The video antenna at the tail of a hire quadcopter gets knocked whenever the machine tumbles. Its holder should give way and come back, and it should need no screws of its own.

It goes between two hub plates 30 mm apart, on two upright posts 20 mm apart. The posts are 6 mm in diameter over a knurled collar 7 mm long at each end, and 5 mm between. The holder is pushed on from one end before the second hub plate closes the bay.

It carries an SMA bulkhead socket (1/4-36 thread, nut 8 mm across flats), pointing rearward midway between the plates, and a receiver aerial just under 3 mm thick, close to the lower plate. Rain and sun are normal. 1,000 a year, all gripping alike.

A holder that bends and recovers, and grips without screws, asks for a soft elastomer, so it is TPU. Two sleeves with 5.8 mm bores stretch over the 6 mm collars and hold on the knurl. Their walls are 1.5 mm. At 30 mm tall the part fills the bay and can't creep along the posts. A 0.3 mm chamfer at the leading end of each bore starts it over the collars.

A 3 mm web joins the sleeves. The socket's 6.7 mm hole is at mid-height, with about 10 mm of flat web between the sleeves for its nut. The aerial's 3 mm hole is 4.5 mm above the lower end.

The grip depends on 0.2 mm of stretch, which a mould repeats better than printing does. The mould parts along the middle of the web, so both cross holes form in the opening direction, and one slide makes the two bores.

CAD program (build123d, mm):

```python
"""Antenna mount. Two sleeves for the tail posts, and a web for the video antenna's socket and the receiver's aerial."""

from build123d import *

BAY = 30  # clear height between the hub plates
TAIL_POST = (10, 91)
POST_D = 6
LEAD_IN = 0.3  # chamfer at the upper ends of the bores, which go onto the posts first
SLEEVE_D, SLEEVE_BORE = 8.8, POST_D - 0.2  # the soft sleeves stretch over the posts' collars and grip them
MOUNT_WEB, MOUNT_HEIGHT, MOUNT_BLEND_R = 3, BAY, 1
SMA_HOLE = 6.7  # standard SMA bulkhead socket, 1/4-36
AERIAL_HOLE, AERIAL_HOLE_Z = 3, 4.5


def pair(x, y):
    """A place and its mirror image across the centre line."""
    return [(-x, y), (x, y)]


sleeves = pair(TAIL_POST[0], 0)
with BuildPart() as mount:
    with BuildSketch() as plan:
        Rectangle(2 * TAIL_POST[0], MOUNT_WEB)
        with Locations(sleeves):
            Circle(SLEEVE_D / 2)
        fillet(plan.vertices().sort_by_distance((0, 0, 0)).filter_by(lambda v: abs(v.Y) > 1), MOUNT_BLEND_R)
        with Locations(sleeves):
            Circle(SLEEVE_BORE / 2, mode=Mode.SUBTRACT)
    extrude(amount=MOUNT_HEIGHT)
    chamfer([edge for bore in mount.faces().sort_by(Axis.Z)[-1].inner_wires() for edge in bore.edges()], LEAD_IN)
    with BuildSketch(Plane.XZ):
        with Locations((0, BAY / 2)):
            Circle(SMA_HOLE / 2)
        with Locations((0, AERIAL_HOLE_Z)):
            Circle(AERIAL_HOLE / 2)
    extrude(amount=MOUNT_WEB, both=True, mode=Mode.SUBTRACT)

result = mount.part
```
